The rear bearing of a servo motor, 47 mm outside and 14 wide, has to slide along its seat as the shaft grows. Its bracket is aluminium and reaches 100 °C, where a bare seat would open and wear. Please design the liner between them.

The bracket's bore is 55 H7. It is 16.5 deep to its floor and relieved to 55.4 over the last 7 mm. The bearing's rear face stands 2 mm off that floor, with a wave spring in the gap. The radial load is 455 N, with the outer ring standing still. The liner must not turn or walk at any temperature, and the bearing must still slide by hand once the liner is in. One per motor, 6000 a year.

Steel grows with the bearing ring, so the sliding fit hardly changes: at 100 °C it opens by about 0.01 mm, as the press fit outside eases. C45 tube, turned, is enough for 455 N.

The outside is 55.105, held between 55.095 and 55.115. Aluminium outgrows steel by about 0.045 mm on this diameter at 100 °C, so a nominal pair keeps some 0.06 mm of grip. The loosest pair, 55.095 in a bore of 55.030, starts with 0.065 mm and keeps 0.02 mm. A liner of 55.075 would start with 0.045 mm in that bore and keep none, so it could turn or walk when hot. The loosest pair still needs a hot test.

Pressing in closes the bore by about 0.025 mm. It is therefore turned to 47.045, within 47.035 to 47.055, to finish near an H7 seat. The tightest pair, with 0.115 mm of grip, closes it by just under 0.03 mm, so even a bore of 47.035 still lets the bearing slide. Outside and bore are cut in one chucking, which keeps the 4 mm wall even.

At 16.5 mm the sleeve reaches the bracket's floor and guides both bearing and spring. All four edges have 0.5 mm chamfers, to start the press fit and to lead the bearing in.

The model, in FreeCAD:

```python
"""Bearing sleeve. As turned, before the press fit closes it."""

import FreeCAD as App
import Part
from FreeCAD import Vector

LEAD_IN = 0.5
FRAME_AT, FRAME_L = 14, 89
REAR_BEARING, REAR_BEARING_AT = (20, 47, 14, 28.6), 92
WAVE_AT = REAR_BEARING_AT + REAR_BEARING[2]
WAVE_ROOM = 2
SEAT_PLAY = 0.02
REAR_AT = FRAME_AT + FRAME_L
REAR_HUB_L = 11.5
REAR_FLOOR = WAVE_AT + WAVE_ROOM - REAR_AT
# The loosest pair is still 0.02 tight at 100 C; the bore closes so much as the sleeve is pressed in
SLEEVE_D, SLEEVE_GRIP, SLEEVE_CLOSES, SLEEVE_L = 55, 0.105, 0.025, REAR_HUB_L + REAR_FLOOR


def make_ring(outside, bore, height):
    ring = Part.makeCylinder(outside / 2, height)
    return ring.cut(Part.makeCylinder(bore / 2, height + 2, Vector(0, 0, -1)))


sleeve = make_ring(SLEEVE_D + SLEEVE_GRIP, REAR_BEARING[1] + SEAT_PLAY + SLEEVE_CLOSES, SLEEVE_L)
sleeve = sleeve.makeChamfer(LEAD_IN, [e for e in sleeve.Edges if isinstance(e.Curve, Part.Circle)])

result = sleeve
Part.show(result)
```
